Needed: 2,000 a year, two in each underwater vehicle. A lamp's current regulator sits near each side edge of a power board inside a sealed aluminium tube. The part carries its heat from board to tube wall.

- Heat: 5 W at the battery's nominal voltage, 10 W just after charging. Sea up to 30 °C.
- Tube bore: 96.6 mm. Datum is its axis.
- Board: 1.6 mm thick, its inner face 18.05 mm from the axis, its edges 40 mm either side of centre.
- Another board's face lies 14 mm inward of that inner face.
- Play in the screw holes and the tube's end cap lets the power board sit up to 0.6 mm to either side.
- A hexagon spacer, 5.5 mm across flats, stands 20 mm aft of the regulator's middle, 32 mm from the board's centreline.
- The board slides into the tube with the part already on it. It must bridge the tolerances without loading the board hard, and must not conduct electricity.

The gap between a flat board edge and a round wall varies, so the part has to be soft and shaped. I mould it in filled silicone of 6 W/m·K, in a soft gap-pad grade.

A rebate locates it on the board's edge. It is glued there with a thin film of heat-conducting silicone adhesive, because the bore pushes it inward, off the board's face, and drags it along the edge as the board slides in. Plain adhesive, 0.1 mm thick, would add about 20 K at 10 W. It laps 7 mm under the board, stands 5 mm deep there, and is 6.6 mm high beyond the edge. Its outer face follows the bore at 49.1 mm radius, 0.8 mm more than the tube, so it is pressed into contact as the board slides in. With only 0.2 mm more, a board 0.6 mm to one side would leave the pad on the other side about 0.4 mm off the wall. With 0.8 mm, that pad is still pressed by about 0.2 mm. The pad on the near side is squeezed by up to 30%, which calls for a soft gap-pad grade. Such a grade is tacky and tears easily, so its outer face gets a smear of silicone-free thermal grease before the board slides in, and a trial must show that it arrives whole. At 32 mm long it ends 16 mm from the regulator's middle, short of the spacer.

Beyond the edge, heat crosses about 6 mm when the board sits 0.6 mm to the other side, through 32 × 6.6 mm: 0.006/(6 × 0.00021) = 4.8 K per watt. Under the board, heat enters all along the 7 mm lap, which adds about a third of that length through 32 × 5 mm: 0.0023/(6 × 0.00016) = 2.4 K per watt. Together that is 7.2 K per watt, or about 36 K at 5 W. On a fresh charge it doubles to 72 K, which puts the board at about 102 °C in a 30 °C sea. Common circuit board stands 130 °C. A silicone of 3 W/m·K would let the board rise by 144 K to about 174 °C, which is 44 K too hot. The board's copper must still spread part of the heat, and this needs a test. The ends taper 1° for the mould.

CAD program (CadQuery, mm):

```python
"""Board thermal pad. Soft filled silicone of 6 W/m K, which leads the power board's heat into the tube's wall. A rebate sets it on the board's edge, under a lamp's regulator"""

import cadquery as cq

DRAFT = 1
SEAL_BORE = 96.6
BOARD_PAD_PRESS = 0.8  # bridges the board's 0.6 of play to either side
BOARD_PAD = (7, 32, 5)
TRAY_T = 1.9
BOARD = (72, 64)
BOARD_T = 1.6
PAD_T = 1.5
SPACER_L = 14
POWER_W = 80
DRIVER_Z = TRAY_T / 2 + PAD_T
OUTER_BOARD_Z = DRIVER_Z + BOARD_T + SPACER_L

lap, length, height = BOARD_PAD
bore = (
    cq.Workplane("XZ")
    .circle(SEAL_BORE / 2 + BOARD_PAD_PRESS)
    .extrude(BOARD[1] / 2, both=True)
)
board = (
    cq.Workplane("XY")
    .workplane(offset=OUTER_BOARD_Z)
    .rect(POWER_W, BOARD[1])
    .extrude(BOARD_T, taper=-DRAFT)
)
pad = (
    cq.Workplane("XY")
    .workplane(offset=OUTER_BOARD_Z - height)
    .moveTo(POWER_W / 2 - lap, 0)
    .rect(SEAL_BORE / 2, length, centered=(False, True))
    .extrude(height + BOARD_T, taper=DRAFT)
    .intersect(bore)
    .cut(board)
)

result = pad
```
